A seabed lander stands on four legs and two tapered sheet-metal feet. Each foot has a large window, which needs an electrically insulating panel behind it that also laps onto the rail above.

Heights h are from the sole; x is from the foot's centre line.

- The foot's outer edges stand at x = ±53 at the sole and lean outward 18°. Its side and bottom flanges bend inward, and the bends take up 11 mm from each outer edge.
- The window runs from h = 40 to h = 160, with 40 mm of border.
- M6 bolts: x = ±38 at h = 45, ±69 at h = 140, and ±82 at h = 179 through the rail.
- Above h = 157, beams stand at x = ±100; above h = 194, a flange closes the space.
- The foot's welds carry the deck loads; the panel takes only knocks and wash.
- Sea water for a year.
- 24 a year.

An insulating panel that sees only knocks can be a plain plastic sheet. Polypropylene takes up almost no water and is cheap in 10 mm sheet. At 24 a year it is milled to outline and drilled in one setting, with no tool to pay for.

The outline follows the foot's taper, 16 mm inside its edges, which keeps it 5 mm clear of the bends. It runs from h = 16 to h = 190 and is 83 mm wide at the bottom and 196 mm at the top. There it stops 2 mm short of the beams on each side and 4 mm under the flange.

It overlaps the window's border by 24 mm, enough for the bolts. The six holes are 6.6 mm, and the top pair ties the panel to the rail. The corners are rounded to 6 mm.

The model, in CadQuery:

```python
"""Foot pad."""

import math
import cadquery as cq

LOWER_Z = 200
GAUGE = 21  # from the heel of an angle to its line of holes
FOOT_SOLE, FOOT_LEAN = 106, 18
PAD_T, PAD_INSET, PAD_TOP = 10, 16, 190
PAD_BOLT_INSET, PAD_BOLT_Z = 28, (45, 140, LOWER_Z - GAUGE)  # the top pair goes through the rail
CLEAR = {4: 4.5, 5: 5.5, 6: 6.6, 8: 9, 10: 11}


def foot_x(inset, height):
    """Half the width of the foot at that height, so far inside its slanted face."""
    lean = math.radians(FOOT_LEAN)
    return FOOT_SOLE / 2 + height * math.tan(lean) - inset / math.cos(lean)


def taper(inset, top):
    return [(-foot_x(inset, inset), inset), (foot_x(inset, inset), inset), (foot_x(inset, top), top), (-foot_x(inset, top), top)]


PAD_BOLT_SPOTS = [(side * foot_x(PAD_BOLT_INSET, z), z) for z in PAD_BOLT_Z for side in (-1, 1)]

pad = (
    cq.Workplane("XY")
    .polyline(taper(PAD_INSET, PAD_TOP))
    .close()
    .extrude(PAD_T)
    .edges("|Z")
    .fillet(6)
)
holes = cq.Workplane("XY").pushPoints(PAD_BOLT_SPOTS).circle(CLEAR[6] / 2).extrude(PAD_T)

result = pad.cut(holes)
```
